A video link's antenna stands on the back of a small survey aircraft and needs a housing that radio waves pass through. The antenna is a rod, 10 mm in diameter and 72 mm high, upright on the middle of a flat round foot. The foot's face is 30 mm across and lies level with the floor of a round recess of 40.4 mm in the foam. The housing stands in this recess, its wall on the foam and its screwed points on the foot.

Two tapping screws, 2.2 x 9.5 mm, come up through the foot, which is 2.5 mm thick there, 10 mm ahead of and behind the antenna's axis. The air passes at 17 m/s, with rain and sun, and the housing must not touch the antenna. Yearly need: 300.

Nylon lets the signal through, and powder printing makes a closed hollow cone in one piece without a core or a seam. So it is PA12 with a wall of 1.3 mm and a top just as thick.

The base is 40 mm across, to fill the recess, and the cone narrows to 33 mm at 80 mm height. That leaves 6.7 mm over the antenna's tip. Drag is slight: 177 Pa on 80 x 37 mm is about 0.5 N, so the wall is set by handling and not by the wind.

Two bosses, 6 mm wide and 9 mm high, reach inward from the wall to the screws. Their ends stop 7 mm from the axis, 2 mm clear of the antenna. Each has a 1.7 mm pilot hole right through, and the screw holds in 7 mm of it. Nothing opens to the outside, so rain can't enter from above.

CAD program (FreeCAD, mm):

```python
"""Mast."""

import FreeCAD as App
import Part
from FreeCAD import Vector

SKIN = 1.3  # wall of printed covers
MAST_H = 80
MAST_D = 40
MAST_TOP_D = 33
MAST_SCREW_R = 10
PILOT_2 = 1.7

mast = Part.makeCone(MAST_D / 2, MAST_TOP_D / 2, MAST_H)
top_edge = [e for e in mast.Edges if e.CenterOfMass.z > MAST_H - 0.1]
mast = mast.makeFillet(1, top_edge)
mast = mast.cut(Part.makeCone(MAST_D / 2 - SKIN, MAST_TOP_D / 2 - SKIN, MAST_H - SKIN))

# screw bosses, their outer ends buried in the wall
screw = Vector(0, MAST_SCREW_R, 0)
boss = Part.makeBox(6, MAST_D / 2 - 0.9 - MAST_SCREW_R, 9, Vector(-3, MAST_SCREW_R, 0))
boss = boss.fuse(Part.makeCylinder(3, 9, screw))
boss = boss.cut(Part.makeCylinder(PILOT_2 / 2, 9, screw))
mast = mast.fuse([boss, boss.rotated(Vector(0, 0, 0), Vector(0, 0, 1), 180)])

result = mast.removeSplitter()
Part.show(result)
```
